When a vacuum pump stops, this valve must shut its suction line against air and oil; while the pump runs, incoming air must open it with no more than 0.3 mbar. It moves up and down in a chamber 62 mm across and 43 mm deep, under a flat flange with a 34 mm throat, on a 4 mm pin that rises from the floor to 17 mm below the flange, and a spring of 0.5 mm wire, 8.5 mm outside, lifts it with 0.25 N at a length of 38.4 mm. An O-ring of 42 x 3 mm seals it against the flange under up to 1 bar of back pressure, and 400 valves are made a year.

Weight decides when this valve opens. Turned from aluminium, the plate weighs 0.22 N with its ring, just less than the spring's lift. The difference acts on the 45 mm sealing circle: 0.03 N / 1,590 mm² = 0.2 mbar. In steel it would weigh about 0.6 N, and the spring couldn't close it.

The 52 mm disc leaves π/4 x (62² - 52²) = 895 mm² around it, near the throat's 908 mm². The stem ends 33 mm below the flange, which gives 10 mm of travel. It is 7 mm thick and fits inside the spring. Its 4.2 mm hole is 27 mm deep and clears the pin's end by 1 mm when the valve is open.

The O-ring lies on a 2.4 mm step and stands 0.6 mm proud. Once it is squeezed that far, the boss meets the flange and takes the back pressure. The boss is undercut, so the stretched ring can't slip off.

CAD program (build123d, mm):

```python
"""Check valve plate. Its boss stops on the inlet flange at z = 0. Back pressure squeezes the O-ring; the spring only brings it to touch."""

from collections import namedtuple
from build123d import *

TOWER_TOP = 127
CHAMBER_FLOOR = 84
CHECK_LIFT = 10
CHECK_D = 52
CHECK_BOSS = 42
CHECK_STEP = 2.4
CHECK_STEM = 7
CHECK_T = 4
CHECK_ROOT, CHECK_LIP = CHECK_BOSS + 0.6, CHECK_BOSS + 1.8  # a dovetail keeps the stretched O-ring
CHECK_H, GUIDE_D = TOWER_TOP - CHAMBER_FLOOR - CHECK_LIFT, 4
DOWN = (Align.CENTER, Align.CENTER, Align.MAX)
Z = Vector(0, 0, 1)
Holes = namedtuple("Holes", "at out drill depth thread pitch tapped", defaults=(0, 0, 0))
CHECK_GUIDE = Holes([(0, 0, -CHECK_H)], -Z, GUIDE_D + 0.2, 27)


def seats(holes, lift=0):
    return [Plane(Vector(p) + holes.out * lift, z_dir=holes.out).location for p in holes.at]


def drill(*sets):
    for holes in sets:
        with Locations(*seats(holes)):
            Cylinder(holes.drill / 2, holes.depth, align=DOWN, mode=Mode.SUBTRACT)
            if holes.thread:  # with no pitch it is reamed
                Cylinder(holes.thread / 2, holes.tapped, align=DOWN, mode=Mode.SUBTRACT)


def turned(*corners):
    """A body of revolution from (diameter, z) corners."""
    with BuildPart() as body:
        with BuildSketch(Plane.XZ):
            Polygon(*[(d / 2, z) for d, z in corners], align=None)
        revolve(axis=Axis.Z)
    return body.part


with BuildPart() as plate:
    add(turned((0, 0), (CHECK_LIP, 0), (CHECK_ROOT, -CHECK_STEP), (CHECK_D, -CHECK_STEP), (CHECK_D, -CHECK_T), (CHECK_STEM, -CHECK_T), (CHECK_STEM, -CHECK_H), (0, -CHECK_H)))
    drill(CHECK_GUIDE)

result = plate.part
```
